A winch head turns at up to 35 rpm on top of a crystal furnace. Its cables come through a slip ring on the axis of rotation, and this piece carries that slip ring. Datum: the head's flat top, z = 0, on the axis.

- Base: a top 80 wide in x, with two M6 threads, 18 deep, at y ±45.
- The slip ring's rotor has an M30 x 1.5 stud, 20 long, pointing down. Two cables, 9.9 and 5.2 thick, leave the stud's end and must come out toward +x.
- The slip ring's case stands still. A plug 28 across sticks out of it, its axis 35 above the rotor's seat.
- An electronics box turns with the head. It begins at y 58 and is 115 high; the plug must pass over it with at least 5 mm.
- Load: the slip ring's friction and 1.3 kg.
- 200 a year.

Height comes first. The plug's lower side lies 21 mm above the rotor's seat, and it has to clear a 115 mm box by 5 mm. The mast must therefore be at least 99 mm high; I make it 100 mm, which leaves 6 mm.

Everything lies on the axis of rotation, so turning is the natural process. 6061 is light on a turning head and is anodised.

The barrel is 70 mm across and hollow. The top 25 mm are threaded M30 x 1.5 for the 20 mm stud. The cables hang down the bore and leave through a 24 mm cross hole at z 32, well below the stud's end at z 80, so they have room to bend. The hole is drilled through both sides.

The foot is a flange 12 mm thick and 104 mm across, which stops 6 mm short of the box. Its two 6.6 mm holes at ±45 mm leave the screw heads 5 mm from the barrel.

The model, in CadQuery:

```python
"""Mast."""

import cadquery as cq

CLEAR = {4: 4.5, 6: 6.6, 8: 9, 10: 11, 12: 13.5, 16: 17.5, 20: 22, 24: 26}

MAST_H = 100
MAST_HOLE_Z = 32
MAST_SCREWS = [(0, -45), (0, 45)]

flange = (
    cq.Workplane("XY")
    .circle(104 / 2)
    .circle(30 / 2)
    .extrude(12)
    .cut(cq.Workplane("XY").pushPoints(MAST_SCREWS).circle(CLEAR[6] / 2).extrude(12))
)
tube = cq.Workplane("XY", origin=(0, 0, 12)).circle(70 / 2).circle(30 / 2).extrude(MAST_H - 12)

# the slip ring's leads come out here
lead_hole = cq.Workplane("YZ", origin=(0, 0, MAST_HOLE_Z)).circle(24 / 2).extrude(40, both=True)

result = flange.union(tube).cut(lead_hole)
```
